A servo motor drives the forearm roll of a welding robot through a wheel of 85 teeth, module 0.6, at 30.6 mm centre distance; the ratio must be 5. Lengths count from the shoulder of the motor's shaft. The shaft is 10 mm across and 17 mm long, with a 3 mm key from 1.5 to 9.5 mm and an M4 thread in its end. A 17x26x5 ball bearing sits in the housing from 2.5 to 7.5 mm, and the wheel's teeth lie from 33.5 to 41.5 mm. Peak torque is 1.9 N m, with frequent reversals, in grease. Play must be small, so the flanks are to be ground after hardening, on a machine with a 100 mm wheel. 1,500 a year.

The wheel and the ratio give 17 teeth, only 11.4 mm over the tips. That is too small to bore for a 10 mm shaft, so the teeth must stand beyond the shaft's end. I make hub, neck and teeth in one piece of 16MnCr5: turned, hobbed, case-hardened and ground.

The neck is 8.6 mm thick, just under the tooth roots, and 14 mm long. At root depth, a 100 mm grinding wheel reaches about 14.5 mm past its centre at the height of the 13 mm collar. Neck and chamfer together give just that.

At peak torque the tooth force of 394 N bends the neck's root by 18.5 mm of lever, or about 126 MPa. That is without the notch, and the stress reverses with every turn. In a sharp corner at the collar, even with 0.1 mm left by the turning tool, the stress would be about three times as high, some 370 MPa. So the neck meets the collar in a radius of 1 mm, which brings it down to about 210 MPa and stays clear of the grinding wheel. The journal lets the ball bearing share the side load with the motor's own bearings, and a circlip keeps it on. A long M4 screw passes through the teeth into the shaft. The keyway ends in a relief, so the slotting tool can run out.

The part in CadQuery (millimetres):

```python
"""J4 pinion."""

import math
import cadquery as cq

CLEARANCE = {3: 3.4, 4: 4.5, 5: 5.5, 6: 6.6, 8: 9, 16: 17.5}
LEAD_IN = 0.5  # chamfer at every seat, spigot and shaft end
EASY = 0.006  # comes off a journal that is pushed in by hand (g5)


class Turned:
    """A round piece that stands on z = 0: (diameter, length) of each step outside and inside."""

    def __init__(self, outside, inside):
        self.outside = outside
        self.inside = inside


class Teeth:
    def __init__(self, module, count, start, width):
        self.module = module
        self.count = count
        self.start = start
        self.width = width

    @property
    def tip(self):
        return self.module * (self.count + 2)

    @property
    def thinning(self):
        return self.module * BACKLASH / 2


def polar(radius, angle):
    return (radius * math.cos(math.radians(angle)), radius * math.sin(math.radians(angle)))


def spaced(count, first=0):
    return [first + 360 * k / count for k in range(count)]


J4_MOTOR_SHAFT = 10
BEARINGS = {"608": (8, 22, 7), "688": (8, 16, 5), "6202": (15, 35, 11), "6803": (17, 26, 5), "6809": (45, 58, 7), "6901": (12, 24, 6),
            "5013": (50, 80, 13)}
JOURNAL = {name: inner - EASY for name, (inner, _, _) in BEARINGS.items()}
END_FLOAT = 0.2
KEY, KEY_DEPTH = 3, 0.6  # a key sits 0.6 of its height in the shaft (DIN 6885)
BACKLASH = 0.04
J4_PINION_TEETH = Teeth(0.6, 17, 33, 9)
J4_PINION_BEARING = 2.5
J4_PINION = Turned([(19, J4_PINION_BEARING - END_FLOAT), (JOURNAL["6803"], 5 + END_FLOAT), (16.2, 1.1), (JOURNAL["6803"], 4.7), (13, 5.7), (8.6, 14),
                    (J4_PINION_TEETH.tip, J4_PINION_TEETH.width)], [(J4_MOTOR_SHAFT, 17.2), (CLEARANCE[4], 24.8)])
J4_PINION_KEYWAY, J4_PINION_RELIEF = 9.8, (13.4, 1.5)  # the slotting tool runs out into the relief
J4_PINION_CORNER, J4_PINION_FILLET = (4.3, 19), 1  # radius and z of the corner of neck and collar, where the neck bends most


def edge_break(length, rise):
    """The chamfer on a turned step of that length, where it stands so far above its neighbour."""
    return 0 if rise < 0.7 or length < 0.8 else LEAD_IN if length > 2.6 else 0.3


def flank(steps, way):
    """(radius, z) along turned steps, with a lead-in at every corner that stands out; way: 1 outside, -1 inside."""
    points, z = [], 0
    radii = [-way * 1000, *(diameter / 2 for diameter, _ in steps), -way * 1000]
    for k, (diameter, length) in enumerate(steps):
        r = diameter / 2
        first, last = (edge_break(length, way * (r - radii[n])) for n in (k, k + 2))
        points += [(r - way * first, z), (r, z + first)] if first else [(r, z)]
        z += length
        points += [(r, z - last), (r - way * last, z)] if last else [(r, z)]
    return points


def turn(piece):
    points = flank(piece.outside, 1) + flank(piece.inside, -1)[::-1]
    return cq.Workplane("XZ").polyline(points).close().revolve(360, (0, 0), (0, 1))


def gear_outline(sketch, teeth):
    """Involute teeth of 20 degrees, drawn on a little past the tip circle; the first lies on +x."""
    pitch = teeth.module * teeth.count / 2
    base, root, tip = pitch * math.cos(math.radians(20)), pitch - 1.25 * teeth.module, pitch + 1.1 * teeth.module

    def involute(radius):
        angle = math.acos(min(base / radius, 1))
        return math.tan(angle) - angle

    def half(radius):
        return math.degrees((math.pi * teeth.module / 2 - teeth.thinning) / (2 * pitch) + involute(pitch) - involute(radius))

    middle = (base + tip) / 2
    sketch = sketch.moveTo(*polar(root, -half(root)))
    for angle in spaced(teeth.count):
        sketch = (
            sketch.lineTo(*polar(base, angle - half(base)))
            .threePointArc(polar(middle, angle - half(middle)), polar(tip, angle - half(tip)))
            .lineTo(*polar(tip, angle + half(tip)))
            .threePointArc(polar(middle, angle + half(middle)), polar(base, angle + half(base)))
            .lineTo(*polar(root, angle + half(root)))
            .lineTo(*polar(root, angle + 360 / teeth.count - half(root)))
        )
    return sketch.close()


def hob(teeth):
    blank = cq.Workplane("XY", origin=(0, 0, teeth.start)).circle(teeth.tip / 2 + 1)
    return gear_outline(blank, teeth).extrude(teeth.width)


def keyway_top(shaft, key=KEY):
    return shaft / 2 + (1 - KEY_DEPTH) * key + 0.2


def at_corner(edge):
    radius, z = J4_PINION_CORNER
    return edge.geomType() == "CIRCLE" and abs(edge.radius() - radius) < 0.01 and abs(edge.Center().z - z) < 0.01


relief = cq.Workplane("XY", origin=(0, 0, J4_PINION_KEYWAY)).circle(J4_PINION_RELIEF[0] / 2).extrude(J4_PINION_RELIEF[1])
keyway = cq.Workplane("XY").box(keyway_top(J4_MOTOR_SHAFT), KEY, J4_PINION_KEYWAY, centered=(False, True, False))

result = (
    turn(J4_PINION)
    .edges().filter(at_corner).fillet(J4_PINION_FILLET)
    .cut(relief)
    .cut(keyway)
    .cut(hob(J4_PINION_TEETH))
)
```
